Plug-in modules sit in two rows, one above the other, between upright channels. Design the floor between the rows. Datum: middle of its front edge, at its underside; x right, y back, z up, mm.

- Channels, above and below: centred on x 0, ±95 and ±190, each 10 wide and 254 long.
- The lower channels offer M3 threads in their top flanges, 0.5 right of centre, at y 20 and 236. Those flanges exist only from y 14 to 242.
- The upper channels stand on the deck, on 1 mm flanges with clearance holes 1 right of centre, at y 8 and 248. Their screws come from above and need threads.
- Modules of 1.13 kg slide over the deck and under it, with 0.5 mm of play in height.
- It must conduct to the channels.
- Yearly need: 1,500.

Modules run on both faces, so the deck is a flat sheet, 390 x 254 mm, without folds. Galvanised steel stays unpainted: paint would wear under the modules and insulate the channels.

The thickness is 1.2 mm, the depth of a low M3 countersunk head. Ten such screws hold the deck to the lower channels, and the upper channels stand flat over them. Stiffness is ample: an 11 N module over the 85 mm between channels bends the sheet by about 0.01 mm, against 0.5 mm of play.

The upper channels need threads, and 1.2 mm holds only 2.4 turns. Ten drawn collars make them 2.3 mm deep. They hang 1.1 mm below the deck at y 8 and 248, where the lower channels have no top flange in the way. A turret punch makes all of it, with no bending.

The part in CadQuery (millimetres):

```python
"""Lower deck. The brief's datum, at its underside, lies at z 43.7 here."""

import cadquery as cq

SHEET = 1.2
M3 = 3
SUNK_HEAD = 5.4  # low heads, for thin sheet
SUNK_HOLE = 3.7
BAY_PITCH, BAY_H, PARTITION_W, PARTITION_L = 95, 42.5, 10, 254
PARTITION_X = [BAY_PITCH * (k - 2) for k in range(5)]
ROW_Z = [SHEET, SHEET + BAY_H + SHEET]
FIX_X, FIX_Y = 0.5, (20, 236)  # collars in a partition's flanges
TIE_X = 1
TIE_Y = (8, 248)
MIDDLE_SCREWS = [(x + FIX_X, y) for x in PARTITION_X for y in FIX_Y]
TIE_SCREWS = [(x + TIE_X, y) for x in PARTITION_X for y in TIE_Y]

deck = (
    cq.Workplane("XY", origin=(0, 0, ROW_Z[1] - SHEET))
    .box(4 * BAY_PITCH + PARTITION_W, PARTITION_L, SHEET, centered=(True, False, False))
    .faces(">Z")
    .workplane(origin=(0, 0, ROW_Z[1]))
    .pushPoints(MIDDLE_SCREWS)
    .cskHole(SUNK_HOLE, SUNK_HEAD, 90)
)

# Drawn collars, tapped M3
deck = (
    deck.pushPoints(TIE_SCREWS)
    .circle((M3 + SHEET) / 2)
    .extrude(-(SHEET + 1.1))
    .pushPoints(TIE_SCREWS)
    .hole(M3)
)

result = deck
```
